Two of these beams join the front and rear housings of a spraying drone, one on each side of its tank; 4,000 a year. I'd like one part for both sides, the second turned half round about the vertical.

Datum: mid-length, underside, middle of the width.

- Housing windows, 25.4 wide and 45.4 high, begin at about x = ±84. The beam may run to ±150.
- Underneath: M4 screws at x = ±94 and ±136, y = ±6.5.
- Inner face, as (x, height): battery tray, M4 at (98, 22) and (132, 22), at the rear only; tank guide, M3 at (±11, 16); tank latch, M3 at (77.5, 24) and 4 mm pegs at (77.5, 16) and (77.5, 36).
- Two 8.5 mm leads and a 7 mm cable must pass from end to end. A rubber liner, pressed 5 mm into the hollow at each end, keeps them off the sawn edges and leaves an opening 12.5 wide and 32 high.

It carries 80 N m of bending at mid-length, half of an 11 kg tank on top, and 120 N upward at the latch. It gets wet with fertiliser.

The same section is needed from end to end, with room for cables inside, so this is a hollow extrusion in 6063-T6, sawn to 284 mm and anodised against fertiliser. It measures 25 x 45 mm outside, to fill the windows.

Side walls of 2 mm and a top of 2.5 mm are enough for bending: the section modulus is about 3,730 mm3, so 80 N m gives 21 MPa. They are too thin for threads. The foot is therefore 8 mm thick, two diameters of an M4 screw, and the inner wall has a 5 mm land between 13 and 27 mm height, where all the side screws enter. The upper latch peg only needs a plain hole, so it passes the 2 mm wall.

The hollow stays 18 mm wide at the land and 34.5 mm high, which takes the leads and the cable. One above the other they are 24 mm high, so they pass the liners too.

To serve both sides, the tray's holes are drilled at both ends. The latch's holes are drilled once; turned round, they land at the opposite corner of the tank.

The model, in CadQuery:

```python
"""Side rail."""

import cadquery as cq

SIDES = (1, -1)
RAIL_WIDTH = 25
RAIL_Z = 372
RAIL_HEIGHT = 45
RAIL_HALF = 142
RAIL_WALL = 2
RAIL_FOOT = 8
RAIL_LAND = 5
TRAY_SCREWS = [(x, 394) for x in (98, 132)]
LEG_X = 115
FLANGE_SCREWS = [(x, y) for x in (-21, 21) for y in (-6.5, 6.5)]
GUIDE_Z = 374
GUIDE_SCREWS = [(x, 14) for x in (-11, 11)]
LATCH_X = 77.5
LATCH_SCREW_Z = 396
LATCH_PEG_Z = (388, 408)
LATCH_PEG_D = 4
LATCH_PEG_PLAY = 0.2


def between(x0, x1, y0, y1):
    return [(x0, y0), (x1, y0), (x1, y1), (x0, y1)]


def rail_section():
    """Outline and hollow of the rail, with a thick foot and a land on its inner wall for the screws."""
    half = RAIL_WIDTH / 2
    outline = [(-half + 1, 0), (half - 1, 0), (half, 1), (half, RAIL_HEIGHT - 2), (half - 2, RAIL_HEIGHT), (-half + 0.5, RAIL_HEIGHT), (-half, RAIL_HEIGHT - 0.5), (-half, 1)]
    wall, land = RAIL_WALL - half, RAIL_LAND - half
    return outline, [*between(wall, -wall, RAIL_FOOT, RAIL_HEIGHT - RAIL_WALL - 0.5), (wall, 28), (land, 27), (land, 13), (wall, 12)]


def rail_holes():
    """Both rails are alike, so each is drilled for the tray at both ends: (plane, places, diameter, depth)."""
    foot = cq.Plane.named("XY")
    inner = cq.Plane.named("XZ", origin=(0, -RAIL_WIDTH / 2, 0))
    return [
        (foot, [(end * LEG_X + x, y) for end in SIDES for x, y in FLANGE_SCREWS], 4, RAIL_FOOT),
        (inner, [(end * x, z - RAIL_Z) for end in SIDES for x, z in TRAY_SCREWS], 4, -RAIL_LAND),
        (inner, [(x, GUIDE_Z + z - RAIL_Z) for x, z in GUIDE_SCREWS], 3, -RAIL_LAND),
        (inner, [(LATCH_X, LATCH_SCREW_Z - RAIL_Z)], 3, -RAIL_LAND),
        *[(inner, [(LATCH_X, z - RAIL_Z)], LATCH_PEG_D + LATCH_PEG_PLAY, -wall) for z, wall in zip(LATCH_PEG_Z, (RAIL_LAND, RAIL_WALL))],
    ]


outline, hollow = rail_section()
rail = (
    cq.Workplane("YZ")
    .polyline(outline).close()
    .polyline(hollow).close()
    .extrude(RAIL_HALF, both=True)
)
for plane, places, d, depth in rail_holes():
    rail = rail.cut(cq.Workplane(plane).pushPoints(places).circle(d / 2).extrude(depth))

result = rail
```
